Design the gripping surface of a driven roller that holds a smooth plastic tape, 50 mm wide, under tension. It goes over a stainless core 16 mm in diameter and 52 mm long and must not slip on it. Two hard rollers, 20 mm in diameter, press against it with 20 N each on a sprung lever that follows its wear. New tape is slid in edgewise over a bearing plate beside it, whose edge on that side lies 11 mm from the roller's axis. The nearest fixed post leaves room for a radius of 16 mm. Thirty a year are needed, for indoor cleanroom use.

The surface has to grip smooth film and yield a little under the hard rollers. Silicone does this, and a plain length of tube gives the whole shape, so no mould is needed for 30 a year.

The outside diameter is 24 mm. Its 12 mm radius stands 1 mm proud of the bearing plate, so the plate's edge stays clear of tape that lies on the rubber. New tape coming in over the plate meets the rubber's square end as a 1 mm step up, so it must be held slack, more than 12 mm from the axis, until it is all the way in. The radius also stays well inside the 16 mm limit.

The bore is 16.1 mm, which leaves a 0.05 mm film all round for a silicone adhesive on the 16 mm core; ordinary glues hold poorly on this rubber. The wall is then 3.95 mm, soft enough for the pressed rollers to sink in slightly and spread their load.

At 52 mm the sleeve covers the whole core and is 2 mm longer than the tape is wide.

CAD program (build123d, mm):

```python
"""Roller sleeve."""

from build123d import *

LOW = (Align.CENTER, Align.CENTER, Align.MIN)
ROLLER_LENGTH = 52
TENSION_D = 24
CORE_D = 16


def round_bar(d, z0, z1, at=(0, 0), mode=Mode.ADD):
    with Locations((*at, z0)):
        Cylinder(d / 2, z1 - z0, align=LOW, mode=mode)


with BuildPart() as part:
    round_bar(TENSION_D, 0, ROLLER_LENGTH)
    round_bar(CORE_D + 0.1, 0, ROLLER_LENGTH, mode=Mode.SUBTRACT)

result = part.part
```
